First reduction in a pad drive: this gear is turned by a worm and drives the middle gear. It runs free on a fixed steel pin, 4 mm across.

With z along the pin, fixed faces stand at z 29.3 and z 37.4. The brass worm crosses at z 37, 15.52 mm from the pin: right-hand, two starts, normal module 0.7, pitch diameter 5.8, lead angle 14°. It turns at 13,600 rpm under load, and the reduction is 17.5. The middle gear has 38 straight teeth of module 0.8, shifted in by 0.35 module, 20.5 mm away, between z 29.8 and 34.3. It takes up to 28 N at the teeth.

The gearbox is closed and greased. Yearly need: 100,000. Keep it quiet, since the user stands beside it.

Two starts and a reduction of 17.5 give 35 teeth on the wheel. The worm slides over them at π x 5.8 mm x 13,600 / 60 s / cos 14° = 4.3 m/s, so I want a slippery plastic against brass: acetal.

The pinion has 13 teeth. At a 20° pressure angle that would undercut the roots, so the profile is shifted out by 0.35 module, matching the middle gear's shift. The roots are rounded with 0.38 module, since the 28 N bends them there.

Pinion, web and bore are injection moulded together. The wheel's teeth are helical at 14° and wouldn't pull straight out of a mould, so the rim is moulded plain and the teeth are hobbed in it afterwards.

The wheel is 4.5 mm wide, centred near the worm's axis, and dished inside to an even section. A 7 mm hub raised by 0.3 mm takes the end thrust. The bore is 4.16 mm, and end play is 0.2 mm at each face.

The part in FreeCAD (millimetres):

```python
"""Cluster gear."""

import math

import FreeCAD as App
import Part
from FreeCAD import Vector

WALL = 2
RIB_DRAFT = 0.6
PAD_Y = 75


def slope(angle):
    return math.tan(math.radians(angle))


def polar(r, angle):
    return Vector(r * math.cos(math.radians(angle)), r * math.sin(math.radians(angle)), 0)


MOTOR_X, MOTOR_Y, MOTOR_Z = 43, 80.5, 37
PRESSURE_ANGLE = 20
WORM_MODULE, WORM_STARTS, WORM_PITCH_D, WORM_BACKLASH = 0.7, 2, 5.8, 0.2
LEAD_ANGLE = math.degrees(math.asin(WORM_STARTS * WORM_MODULE / WORM_PITCH_D))
WORM_LEAD = math.pi * WORM_PITCH_D * slope(LEAD_ANGLE)
WORM_Y = MOTOR_Y + 3
WORM_MESH = 13
CLUSTER_TEETH = 35
FIRST_MODULE, FIRST_PINION, MIDDLE_TEETH = 0.8, 13, 38
LAST_MODULE, LAST_PINION, GEAR_TEETH = 1, 12, 49
SHIFT, THINNING = 0.35, 0.09  # in modules: the pinions' profiles are shifted out, their wheels' in
TOOTH_ROOT_R = 0.38  # in modules, as on the ISO 53 rack
SWELL = 0.1  # the middle gear is nylon, and grows in damp air
CLUSTER_PITCH_D = CLUSTER_TEETH * WORM_LEAD / WORM_STARTS / math.pi
CLUSTER_LEAD = math.pi * CLUSTER_PITCH_D / slope(LEAD_ANGLE)
FIRST_CENTRES = FIRST_MODULE * (FIRST_PINION + MIDDLE_TEETH) / 2 + SWELL
LAST_CENTRES = LAST_MODULE * (LAST_PINION + GEAR_TEETH) / 2 + SWELL
PAD_AT, CLUSTER_AT = (0, PAD_Y), (MOTOR_X - (CLUSTER_PITCH_D + WORM_PITCH_D) / 2, WORM_Y + WORM_MESH)
TRAIN_SPAN = math.dist(PAD_AT, CLUSTER_AT)
LAST_ANGLE = math.degrees(math.acos(CLUSTER_AT[0] / TRAIN_SPAN) + math.acos((TRAIN_SPAN**2 + LAST_CENTRES**2 - FIRST_CENTRES**2) / (2 * TRAIN_SPAN * LAST_CENTRES)))
MIDDLE_AT = (polar(LAST_CENTRES, LAST_ANGLE).x, PAD_Y + polar(LAST_CENTRES, LAST_ANGLE).y)
FIRST_ANGLE = math.degrees(math.atan2(MIDDLE_AT[1] - CLUSTER_AT[1], MIDDLE_AT[0] - CLUSTER_AT[0]))
CLUSTER = dict(foot=29.5, web=34.9, top=39.4, rim=9.8)
HUB_D = 7
HUB_H = 0.3
PIN_D = 4
PIN_PLAY = 0.16


def gear_outline(module, teeth, tooth_at, shift=0, helix=0, thinning=THINNING):
    """Involute teeth across their axis, thinned for backlash and rounded at the root, one of them pointing along tooth_at."""
    stretch = 1 / math.cos(math.radians(helix))
    pitch = module * stretch * teeth / 2
    base, tip, root = pitch * math.cos(math.atan(slope(PRESSURE_ANGLE) * stretch)), pitch + (1 + shift) * module, pitch - (1.25 - shift) * module
    thickness = (math.pi / 2 + 2 * shift * slope(PRESSURE_ANGLE) - thinning) * module * stretch
    involute = lambda r: math.degrees(math.tan(a := math.acos(min(base / r, 1))) - a)
    half = lambda r: math.degrees(thickness / (2 * pitch)) + involute(pitch) - involute(r)
    radius = TOOTH_ROOT_R * module
    centre = root + radius
    if centre > math.hypot(base, radius):  # the root's round leaves the involute at this radius, and meets the root circle at this angle
        toe, heel = math.hypot(base, math.sqrt(centre**2 - base**2) - radius), half(centre) + math.degrees(radius / base)
    else:  # or it leaves the straight flank under the base circle
        toe, heel = math.sqrt(centre**2 - radius**2), half(base) + math.degrees(math.asin(radius / centre))
    start = max(base, toe)
    flank = [start + (tip - start) * share for share in (0, 0.2, 0.55, 1)]
    edges = []
    for k in range(teeth):
        at, following = tooth_at + 360 * k / teeth, tooth_at + 360 * (k + 1) / teeth
        sides = []
        for side in (-1, 1):
            lower, upper = polar(root, at + side * heel), polar(toe, at + side * half(toe))
            middle = polar(centre, at + side * heel)
            outward = ((upper + lower) * 0.5 - middle).normalize()
            rise = [Part.Arc(lower, middle + outward * radius, upper).toShape()]
            if start > toe:
                rise.append(Part.LineSegment(upper, polar(start, at + side * half(start))).toShape())
            curve = Part.BSplineCurve()
            curve.interpolate([polar(r, at + side * half(r)) for r in flank])
            rise.append(curve.toShape())
            sides.append(rise)
        crest = Part.Arc(polar(tip, at - half(tip)), polar(tip, at), polar(tip, at + half(tip))).toShape()
        gap = Part.Arc(polar(root, at + heel), polar(root, (at + following) / 2), polar(root, following - heel)).toShape()
        edges += sides[0] + [crest] + sides[1][::-1] + [gap]
    return Part.Face(Part.Wire(edges))


def twisted(face, height, twist):
    """A face in XY extruded up z, winding by twist degrees on the way."""
    sweep = Part.BRepOffsetAPI.MakePipeShell(Part.makePolygon([Vector(0, 0, 0), Vector(0, 0, height)]))
    sweep.setAuxiliarySpine(Part.makeHelix(360 / twist * height, height, 1), True, 0)
    sweep.add(face.OuterWire)
    sweep.build()
    sweep.makeSolid()
    return sweep.shape()


def stepped_gear(size, pinion, wheel, twist):
    """A pinion under a dished wheel, to turn on a pin; the wheel's teeth wind by twist."""
    foot, web, top, rim = size["foot"], size["web"], size["top"], size["rim"]
    gear = pinion.translated(Vector(0, 0, foot)).extrude(Vector(0, 0, web - foot))
    gear = gear.fuse(twisted(wheel, top - web, twist).translated(Vector(0, 0, web)))
    floor = web + WALL
    hub_top, bore = floor + HUB_H, (PIN_D + PIN_PLAY) / 2
    gear = gear.cut(Part.makeCone(rim, rim + (top - floor) * slope(RIB_DRAFT), top - floor, Vector(0, 0, floor)))
    gear = gear.fuse(Part.makeCylinder(HUB_D / 2, HUB_H, Vector(0, 0, floor)))
    hole = Part.makeCylinder(bore, hub_top - 0.3 - foot, Vector(0, 0, foot))
    hole = hole.fuse(Part.makeCone(bore, bore + 0.3, 0.3, Vector(0, 0, hub_top - 0.3)))
    return gear.cut(hole)


def make_cluster_gear():
    """Its wheel's teeth are right-hand helical, at the worm's lead angle."""
    turn = lambda rise: 360 * rise / CLUSTER_LEAD
    pinion = gear_outline(FIRST_MODULE, FIRST_PINION, FIRST_ANGLE, SHIFT)
    wheel = gear_outline(WORM_MODULE, CLUSTER_TEETH, turn(CLUSTER["web"] - MOTOR_Z), helix=LEAD_ANGLE, thinning=WORM_BACKLASH / WORM_MODULE)
    return stepped_gear(CLUSTER, pinion, wheel, turn(CLUSTER["top"] - CLUSTER["web"]))


result = make_cluster_gear()
Part.show(result)
```
